We need a bearing for the ends of the hand-turned lead screws that set the carton size. Each screw has a 14.95 mm steel journal below a 20 mm shoulder. The housings are steel or aluminium plates and blocks, 8 to 40 mm thick, with a 22 mm bore.

The bearing must guide the journal and also keep the screw's shoulder off the housing face. At the foot of each upright screw, a 28 mm thrust bearing washer rests on it instead of the shoulder, with up to 620 N. Motion is by hand, a few minutes at each size change, in card dust, with a little grease at assembly. Screw lengths will be cut to suit what you choose. Eleven go into each machine, 1,320 a year.

The bearing has to guide a journal and take thrust, so I make it one flanged bush. Phosphor bronze runs on a steel journal at hand speed with little grease. At 1,320 a year it is turned from bar in one setting.

The body is 22.04 mm for a press fit in the 22 mm bore. The housing gives a little too, so pressing closes the hole by about 0.03 mm in steel and 0.02 mm in aluminium. It is bored to 15.05 mm and ends at 15.02 to 15.03, which leaves 0.07 to 0.08 mm on the journal, close enough for a screw turned by hand. The body is 12 mm long: it passes right through the thinnest plate and still guides well in the thick blocks.

The flange is 28 mm across, to support the thrust washer over nearly its full width, and 3 mm thick. On the housing it bears on π/4 x (28² - 22²) = 236 mm², so 620 N makes 2.6 MPa. Chamfers of 0.5 mm lead in the bush and the journal.

The part in CadQuery (millimetres):

```python
"""Screw bush."""

import cadquery as cq

PRESS = 0.04
LEAD_IN = 0.5
CLOSING = 0.05  # added to the bore, which closes by part of this as the bush is pressed in
JOURNAL = 15
BUSH_D, BUSH_LENGTH, BUSH_FLANGE, BUSH_FLANGE_T = 22, 12, 28, 3

result = (
    cq.Workplane("XY", origin=(0, 0, -BUSH_FLANGE_T))
    .circle(BUSH_FLANGE / 2)
    .extrude(BUSH_FLANGE_T)
    .faces(">Z")
    .workplane()
    .circle((BUSH_D + PRESS) / 2)
    .extrude(BUSH_LENGTH)
    .faces(">Z")
    .workplane()
    .hole(JOURNAL + CLOSING)
    .faces("<Z or >Z")
    .edges()
    .chamfer(LEAD_IN)
)
```
